- Clamps a panel instrument from behind, against panels 2 to 9 mm thick. The instrument's flange bears on the panel's front.
- Instrument body: 44.8 mm square. In the middle of each side is a toothed patch 10 mm wide with eight grooves, 0.7 mm deep at 1.5 mm pitch. Their square flanks face the panel and lie 10.5 to 21 mm behind its front.
- Two thread-forming screws for plastics, 2.5 x 14 mm with 5 mm heads, are supplied for tightening from behind.
- Pushing tubes on from behind loads the instrument forwards with 50 N. Aim for 60 N of clamping at each screw.
- It must stay on by itself before tightening, and come off again with a flat blade.
- Neighbouring instruments stand at 65 mm centres, both ways.
- 0 to 50 °C; 5,000 a year.

The grooves give steps of 1.5 mm, so something must take up the rest. The frame clicks on with two pawls, and the screws then push against the panel. Acetal suits the flexing pawls and arms, and one moulding makes them all.

The frame is 45.1 mm inside, to slide on the body. Each pawl is 9.4 mm wide and bites 0.65 mm. Past its bevelled edge about 0.5 mm bears, so 60 N gives 60 / (9.4 x 0.5) = 13 MPa.

Each screw boss is solid with its pawl and stands about 4.3 mm outside the tooth. The screw's thrust therefore turns the tooth inwards, into its groove. Slits beside each pawl let it rock, and a 0.6 mm gap under its lip takes the blade.

Four spring arms reach 1.7 mm past the frame and press on the panel before the screws do. Across the bosses the frame is 59 mm, 6 mm less than the instruments' spacing.

The model, in build123d:

```python
"""Bracket; z runs from the frame's rear face toward the panel."""

from build123d import *

CUT = Mode.SUBTRACT
DRAFT, POINT = 0.5, 0.3  # degrees; a drill's point in diameters
BODY = 44.8
FLANGE = 48
HALF = BODY / 2
FRAME_IN = 45.1
FRAME_X = 24.5
FRAME_LONG = 9.8
BRACKET_X = 29.5
POST_Y, ARM_X, ARM_TIP_Y, ARM_ROOT_Z, ARM_TIP_Z = 18.5, 26.5, 5.5, 5.1, 7.8
PAWL_WIDE, PAWL_GAP, PAWL_TIP, PAWL_ROOT = 9.4, 12.4, -3, 2.6
PAWL_TOOTH = -1.5
PAWL_BITE = 0.65
PAWL_LIP = 0.6
JACK_SCREW_X = 26.5


def turned(profile, plane=Plane.XY, mode=Mode.ADD):
    """Revolves a half section of (diameter, z) about the plane's normal."""
    with BuildSketch(Plane(plane.origin, x_dir=plane.x_dir, z_dir=-plane.y_dir)) as section:
        Polygon(*[(d / 2, z) for d, z in profile], align=None)
    revolve(section.sketch, Axis(plane.origin, plane.z_dir), mode=mode)


def bore(at, into, *steps, point=False):
    """Cuts a stepped hole of (diameter, depth), flat at its floor or ending in a drill's point."""
    profile, top = [(0, 0)], 0
    for d, deep in steps:
        profile += [(d, top), (d, deep)]
        top = deep
    turned(profile + [(0, top + point * POINT * d)], Plane(at, z_dir=into), CUT)


def slab(xs, ys, zs, mode=Mode.ADD):
    with Locations((min(xs), min(ys), min(zs))):
        Box(*[abs(b - a) for a, b in (xs, ys, zs)], align=Align.MIN, mode=mode)


edge, inside = FLANGE / 2, FRAME_IN / 2
with BuildPart() as side:
    with BuildSketch(), Locations((inside + 0.5, POST_Y)):
        Rectangle(BRACKET_X - inside - 0.5, edge - POST_Y, align=Align.MIN)
    extrude(amount=ARM_ROOT_Z, taper=DRAFT)
    with BuildSketch(Plane.YZ.offset(ARM_X)) as arm:  # spring arm, with its pad for the panel
        Polygon((edge - 0.15, ARM_ROOT_Z), (edge - 0.15, 6.8), (ARM_TIP_Y + 4, 9.6), (ARM_TIP_Y + 4, 11.5),
                (ARM_TIP_Y, 11.5), (ARM_TIP_Y, ARM_TIP_Z), (POST_Y + 0.1, ARM_ROOT_Z), align=None)
        fillet(arm.vertices().group_by(Axis.Y)[-1] + arm.vertices().group_by(Axis.Y)[1], 1.6)
    extrude(amount=BRACKET_X - ARM_X - 0.15)
    with BuildSketch(), Locations((ARM_X, (POST_Y + edge) / 2)):
        Rectangle(2.9, 1.9)
    extrude(amount=3.8, taper=1, mode=CUT)
    mirror(about=Plane.XZ)
    with BuildSketch() as boss:
        with Locations((BRACKET_X - 3, 0)):
            Rectangle(6, 6.6)
        fillet(boss.vertices().group_by(Axis.X)[-1], 1.2)
    extrude(amount=FRAME_LONG, taper=DRAFT)
    turned([(0, 0), (2.1, 0), (1.9, FRAME_LONG), (0, FRAME_LONG)], Plane((JACK_SCREW_X, 0, 0)), CUT)
with BuildPart() as pawl:  # solid with the boss; the frame's wall twists to let it lift
    tooth, lip = HALF - PAWL_BITE, HALF + PAWL_LIP
    with BuildSketch(Plane.XZ):  # its tooth
        Polygon((lip, PAWL_TIP), (lip + 0.9, PAWL_TIP), (FRAME_X - 0.05, PAWL_TOOTH), (FRAME_X, 0), (inside, 0),
                (tooth, PAWL_TOOTH + 0.35), (tooth, PAWL_TOOTH + 0.15), (tooth + 0.15, PAWL_TOOTH), (inside, PAWL_TOOTH), align=None)
    extrude(amount=PAWL_WIDE / 2, both=True)
    bore((JACK_SCREW_X, 0, 0), (0, 0, -1), (5.2, -PAWL_TIP))  # room for the screw's head
with BuildPart() as p:
    with BuildSketch():
        Rectangle(2 * FRAME_X, FLANGE)
    extrude(amount=FRAME_LONG, taper=DRAFT)
    with BuildSketch():
        Rectangle(FRAME_IN, FRAME_IN)
    extrude(amount=FRAME_LONG, taper=-DRAFT, mode=CUT)
    with PolarLocations(0, 2):
        add([side.part, pawl.part])
        for s in (1, -1):
            slab((0, FRAME_X), (s * PAWL_WIDE / 2, s * PAWL_GAP / 2), (0, PAWL_ROOT), CUT)

result = p.part
```
